- Splits one vacuum hose into two, each feeding a suction pad. It hangs in its hoses and is fixed to nothing.
- Three fittings screw in, all with R1/4 taper threads 9 mm long: one hose tail with a 17 mm hexagon, and two couplings with a 19 mm hexagon and a 24 mm body.
- The supply may have to come in from the side or from between the two outlets, depending on where the block hangs.
- Vacuum down to 85 kPa below the outside air; passage at least as wide as the fittings' 7 mm bore.
- It gets knocked about on site, in rain, and must not weigh down the hoses.
- 480 a year.

A tee-shaped passage in a plain block answers this: two ports in line and a third square to them, all with the same Rp1/4 thread, so any port can take the supply.

I saw the block from 25 mm 6061 flat bar, 50 × 38 mm, and drill and tap it in a jig. Aluminium keeps it light on the hoses and needs no coating here.

Each port face is 25 mm from the crossing, so one drill depth serves all three. The 11.8 mm bore is wider than the fittings' own. Threads run 11 mm deep for the 9 mm spigots. The 25 mm thickness covers the couplings' 24 mm bodies and leaves 5.9 mm of wall beside each thread. The cross bore lies 13 mm above the base, so those bodies do not stand out below the block either.

The model, in CadQuery:

```python
"""Manifold. Splits one hose between two pads; two ports lie along x, the third faces +z, and any of them can take the supply."""

import cadquery as cq

R14 = 13.157
R14_DRILL = 11.8
PORT_DEPTH = 11
MANIFOLD_L, MANIFOLD_T, MANIFOLD_H, MANIFOLD_BORE_Z = 50, 25, 38, 13


block = cq.Workplane("XY", origin=(0, 0, -MANIFOLD_BORE_Z)).box(
    MANIFOLD_L, MANIFOLD_T, MANIFOLD_H, centered=(True, True, False)
)
for side in ("<X", ">X", ">Z"):
    block = (
        block.faces(side)
        .workplane(origin=(0, 0, 0))
        .cboreHole(R14_DRILL, R14, PORT_DEPTH, MANIFOLD_L / 2)
    )

result = block
```
